One half of a clamp on a robot arm is fixed, and this removable half presses an ultrasound probe into it without marking the handle. From the probe's axis, the handle is 42 mm wide and 16 mm thick with 5 mm corners, and lies between two rubber liners 1 mm thick; the fixed half is 62 mm wide and 50 mm long, stops 0.5 mm short of the middle plane, and has M3 threads on a 52 × 32 mm rectangle. The probe is pressed with up to 40 N along its length, is changed by hand after slackening the screws, and everything is wiped with disinfectant; 150 are needed a year.

The screws must press the liners evenly on the handle, so the pocket's floor has to be flat and true to the screw face. The jaw is milled from aluminium 6061-T6, which also stays stiff at this size. Many disinfectants stain and pit bare aluminium, so the jaw is anodised all over, 15 µm thick, and sealed. The layer adds under 0.01 mm to each face, so the sizes below stand. It lasts in disinfectants between about pH 4 and 9; stronger acids and alkalis still attack it, so the cleaning instructions must rule them out.

- **Pocket:** 42.4 mm wide, with its floor 8.85 mm from the probe's axis. The handle takes 8 mm, so the 1 mm liner is squeezed to 0.85 mm.
- **Gap:** the jaw also stops 0.5 mm short of the middle plane. The halves stay 1 mm apart, so the screws load the liners and not metal on metal.
- **Body:** 62 × 50 mm like the fixed half, 13.5 mm thick, with 5.15 mm behind the pocket.
- **Screws:** four M3 holes run down the middle of the 9.8 mm side walls. Their heads are countersunk, so they stand clear of the patient and wipe clean.
- **Edges:** the outer ones are rounded by 1.5 mm, since the clamp works close to skin.

The pocket is open at both ends, so a slackened probe slides out lengthwise.

The model, in FreeCAD:

```python
"""Clamp jaw. The probe's axis is z, toward the patient, and the middle plane is x = 0; the jaw runs from z = 57 to 107.
With its screws slackened by a turn, the probe slides out."""

import FreeCAD as App
import Part
from FreeCAD import Vector

STEM_L = 57
CLAMP_L = 50
CLAMP_W = 62
CLAMP_T = 14
CLAMP_EDGE = 1.5
PROBE_W = 42
PROBE_T = 16
LINER_T = 1


def grid(w, h, at=(0, 0)):
    return [(at[0] + a * w / 2, at[1] + b * h / 2) for a in (-1, 1) for b in (-1, 1)]


CLEAR = {2.5: 2.9, 3: 3.4, 4: 4.5, 5: 5.5, 6: 6.6, 8: 9}
SINK = 2.24  # ISO 10642 head over thread diameter


def drill(shape, points, d, depth, sink):
    """Countersunk holes at points (y, z), that go in from the jaw's outer face."""
    tools = []
    for y, z in points:
        at = Vector(CLAMP_T, y, z)
        tools.append(Part.makeCylinder(d / 2, depth, at, Vector(-1, 0, 0)))
        tools.append(Part.makeCone(sink / 2, 0, sink / 2, at, Vector(-1, 0, 0)))
    for tool in tools:
        shape = shape.cut(tool)
    return shape


CLAMP_SCREWS = grid(CLAMP_W - 10, CLAMP_L - 18, (0, STEM_L + CLAMP_L / 2))
CLAMP_GAP, CLAMP_POCKET = 0.5, PROBE_T / 2 + 0.85 * LINER_T  # the halves stay apart, so the screws squeeze the liners

jaw = Part.makeBox(CLAMP_T - CLAMP_GAP, CLAMP_W, CLAMP_L, Vector(CLAMP_GAP, -CLAMP_W / 2, STEM_L))
corners = [e for e in jaw.Edges if abs(e.CenterOfMass.x - (CLAMP_GAP + CLAMP_T) / 2) < 0.01]
jaw = jaw.makeFillet(2, corners)
rim = [e for e in jaw.Edges if e.CenterOfMass.x > CLAMP_T - 0.01]
jaw = jaw.makeFillet(CLAMP_EDGE, rim)

pocket = Part.makeBox(CLAMP_POCKET, PROBE_W + 0.4, STEM_L + CLAMP_L + 1, Vector(0, -PROBE_W / 2 - 0.2, 0))
jaw = jaw.cut(pocket)
jaw = drill(jaw, CLAMP_SCREWS, CLEAR[3], CLAMP_T, SINK * 3)

result = jaw  # anodised all over, 0.015 mm thick, and sealed
Part.show(result)
```
